We need the hollow shaft of a robot joint's motor, which drives a gear at 3,030 rpm with up to 0.8 N m while a 10.5 mm tube turns slowly inside it. Measured from the gear end, it carries the gear's cam (14 mm bore with one flat 6.5 mm from the axis) from 0 to 7 mm, a grease seal's lip for 20 mm shafts at 26.5 to 30.5, a 20 mm ball bearing at 31 to 38, a magnet rotor of 23 mm bore at 42 to 58, and a 15 mm bearing at 61.5 to 66.5. Beyond that come two clutch washers from 68.7 mm, keyed on flats 13.2 mm apart, with an M14 × 0.5 nut that presses on them, and a bonded encoder ring of 13 mm bore at 75.1 to 76.7. Yearly need: 6,000.

The order of assembly shapes this shaft. A 25 mm collar stands between rotor and rear bearing, and the diameters fall away from it in both directions, so each piece slides on from its own end. The track under the seal is ground to 19.95 mm, which lets the front bearing pass over it to its 20.01 mm seat.

I turn it from 42CrMo4, mill the flats, harden the track so that the lip doesn't wear a groove, and grind it. The bearing seats are made for a light press, while rotor and encoder ring get 0.06 mm of room for adhesive.

The 11.2 mm bore leaves 0.35 mm all round the inner tube. That makes the wall thin, 0.9 mm under the cam's flat, but 0.8 N m gives less than 5 MPa of shear there. The thread is cut over the washers' flats, so washers and nut share one diameter.

The model, in CadQuery:

```python
"""Large motor shaft. Its gear end lies at z = -51, and z points to the encoder ring's end."""

import cadquery as cq

PRESS = 0.03
BEARING_FIT = 0.01
PILOT_PLAY = 0.04
GLUE_GAP = 0.06
COIL_END = 3
SHAFT_GAP = 1
REAR_BEARING = (15, 24, 5)  # 6802
SHAFT_BORE, CAM_SEAT, CAM_FLAT, BRAKE_SEAT, BRAKE_FLAT, ENCODER_SEAT = 11.2, 14, 6.5, 14, 6.6, 13
TRACK_RELIEF = 0.05  # the front bearing slides over the seal's track
PLATE_THICK = 6.2
PLATE_EAR = 3
RING_DISC = 1.6
READ_GAP = 1.3
LOWER_STANDOFF = 13


class Module:
    """One size of joint. Its origin is where barrel and port axes cross; z points to the cap and x to the port."""

    def __init__(s, nose, flange, gear_length, spline_width, drum, stack, bearing, seal_width):
        s.spline_width, s.drum, s.stack, s.bearing = spline_width, drum, stack, bearing
        # levels along the barrel, from the output to the cap
        s.gear_z = -nose + flange
        s.race_z = s.gear_z + spline_width
        s.floor = s.gear_z + gear_length
        s.seal_z = s.floor + 1
        s.front_z = s.seal_z + seal_width + 0.5
        s.hub_z = s.front_z + bearing[2]
        s.stack_z = s.hub_z + 1 + COIL_END
        s.seat = s.stack_z + stack + COIL_END + 1
        s.rear_z = s.seat - 0.5
        s.brake_z = s.seat + PLATE_THICK + 0.5
        s.board_z = s.seat + PLATE_EAR + LOWER_STANDOFF
        s.motor_ring_z = s.board_z - READ_GAP - RING_DISC


LARGE = Module(
    nose=56, flange=4, gear_length=26.5, spline_width=7,
    drum=11.5, stack=16, bearing=(20, 32, 7), seal_width=4)


def shaft_steps(s):
    """(diameter, from, to): cam seat, seal track, front bearing, rotor, collar, shoulder, rear bearing, brake, encoder."""
    sizes = [CAM_SEAT + PRESS, s.bearing[0] - TRACK_RELIEF, s.bearing[0] + BEARING_FIT, 2 * s.drum - GLUE_GAP, 2 * s.drum + 2, REAR_BEARING[0] + 2,
             REAR_BEARING[0] + BEARING_FIT, BRAKE_SEAT - PILOT_PLAY, ENCODER_SEAT - GLUE_GAP]
    levels = [s.gear_z + SHAFT_GAP, s.race_z + 1, s.front_z, s.hub_z, s.stack_z + s.stack, s.rear_z - 1, s.rear_z, s.brake_z, s.motor_ring_z, s.motor_ring_z + RING_DISC]
    return list(zip(sizes, levels, levels[1:]))


def motor_shaft_section(s):
    """The (radius, z) corners of the half section, with its chamfers."""
    steps = shaft_steps(s)
    outside = []
    for k, (d, low, high) in enumerate(steps):
        if k in (0, 1, 3):
            outside += [(d / 2 - 0.25, low), (d / 2, low + 0.25)]
        else:
            outside.append((d / 2, low))
        if k == 8:
            outside += [(d / 2, high - 0.3), (d / 2 - 0.3, high)]
        else:
            outside.append((d / 2, high))
    return [(SHAFT_BORE / 2, steps[0][1]), *outside, (SHAFT_BORE / 2, steps[-1][2])]


s = LARGE

shaft = cq.Workplane("XZ").polyline(motor_shaft_section(s)).close().revolve(360, (0, 0, 0), (0, 1, 0))

# the flat that drives the cam
cam_flat = (
    cq.Workplane("XY", origin=(CAM_FLAT + 1, 0, s.race_z + 1))
    .rect(2, CAM_SEAT)
    .extrude(-2 * s.spline_width)
)

# two that drive the clutch washers
brake_flats = (
    cq.Workplane("XY", origin=(0, 0, s.brake_z))
    .pushPoints([(BRAKE_FLAT + 1, 0), (-BRAKE_FLAT - 1, 0)])
    .rect(2, BRAKE_SEAT)
    .extrude(s.board_z - s.brake_z)
)

result = shaft.cut(cam_flat).cut(brake_flats)
```
